An exoskeleton pushes on each thigh through a cuff that swivels 20 degrees each way on this axle, which is fixed in the cuff's aluminium bracket and turns in the leg link. Along the axis from the bracket's back face, the push of 147 N acts 82 mm behind it; the bracket has a 13.5 mm recess 1.5 mm deep, then a 10 mm bore to 16.2 mm; two plastic bushes of 10 mm bore follow, the nearer centred at 20.2 mm, and with their flanges, a shim and a wave washer at its working height they fill the space up to 38.7 mm, where a 1 mm washer and an M5 x 10 screw close the joint. The cuff's shell covers the back face, so nothing may stand out there; sweat gets in, and 600 are made a year.

The off-centre push bends the axle most at the nearer bush: 147 x 102 = 15,000 N mm. A 10 mm journal with a 4.2 mm hole sees 160 MPa, little for hardened 420, which also resists sweat and gives the plastic bushes a hard, ground surface.

The seat is ground to 10.03 mm, a 0.03 mm press fit, and fills the bracket's bore almost to its mouth. That length matters: it holds the tilting moment at about 40 MPa on the aluminium, and half the length would roughly quadruple it. The journal is 9.96 mm, so it turns freely and passes the bore before the press begins.

A 13 mm head, 1.4 mm thick, stops the axle in the recess and stays 0.1 mm under the back face. The far end lies at 38.7 mm, so the washer tightens on the axle and the wave washer keeps its height. The through hole is the M5 tap drill, threaded for 11 mm.

CAD program (build123d, mm):

```python
"""Swivel axle."""

import math
from build123d import *

CUFF_X = 112
LEAD = 0.3  # lead-in of bores and shaft ends
PRESS = 0.03  # the seat is so much larger than the bracket's bore
SLIP = 0.04  # comes off a spigot that slides in or is bonded
SWIVEL_PIN = 10
SWIVEL_L = 22.5
SWIVEL_FACE = 211
AXLE_HEAD = (13, 1.5)
AXLE_THREAD = 11
AXLE_BORE = 4.2
CUFF_R = 78
CUFF_SHELL = 2.28
WEBBING = 1.5


def chamfered(profile):
    """A profile of (radius, z) in which each (radius, z, chamfer) has become two points."""
    points = []
    for k, (r, z, *edge) in enumerate(profile):
        for other in (profile[k - 1], profile[(k + 1) % len(profile)]) if edge else [None]:
            step = edge[0] / math.dist((r, z), other[:2]) if edge else 0
            points.append((r + (other[0] - r) * step, z + (other[1] - z) * step) if edge else (r, z))
    return points


def turned(profile, spots=((0, 0),), plane=Plane.XY, mode=Mode.ADD):
    """The profile revolved about the plane's normal at each spot."""
    body = Solid.revolve(Face(Wire.make_polygon([(r, 0, z) for r, z in chamfered(profile)])), 360, Axis.Z)
    return add([plane.location * Pos(*spot) * body for spot in spots], mode=mode)


def bores(spots, d, z0, z1, lead=(0, 0), plane=Plane.XY):
    """Holes from z0 to z1, with a lead-in at either mouth."""
    way, r = math.copysign(1, z1 - z0), d / 2
    first = [(r + lead[0], z0), (r, z0 + way * lead[0])] if lead[0] else [(r, z0)]
    last = [(r, z1 - way * lead[1]), (r + lead[1], z1)] if lead[1] else [(r, z1)]
    return turned([(0, z0), *first, *last, (0, z1)], spots, plane, Mode.SUBTRACT)


BUSH_FLANGE = 1
BOSS_FACE = SWIVEL_FACE - BUSH_FLANGE  # of the cuff bracket
SHELL_R = CUFF_R + WEBBING  # the cuff shell's inner face, from the cuff's centre
BRACKET_BACK = CUFF_X + SHELL_R + CUFF_SHELL
AXLE_FOOT, AXLE_SEAT = 0.1, BOSS_FACE - BRACKET_BACK
AXLE_END = AXLE_SEAT + SWIVEL_L

(head, height), seat, journal = AXLE_HEAD, (SWIVEL_PIN + PRESS) / 2, (SWIVEL_PIN - SLIP) / 2
with BuildPart() as axle:
    turned([(0, AXLE_FOOT), (head / 2, AXLE_FOOT), (head / 2, height), (seat, height), (seat, AXLE_SEAT - 0.5), (journal, AXLE_SEAT), (journal, AXLE_END, LEAD), (0, AXLE_END)])
    bores([(0, 0)], AXLE_BORE, AXLE_FOOT, AXLE_END)
    bores([(0, 0)], 5, AXLE_END - AXLE_THREAD, AXLE_END)

result = axle.part
```
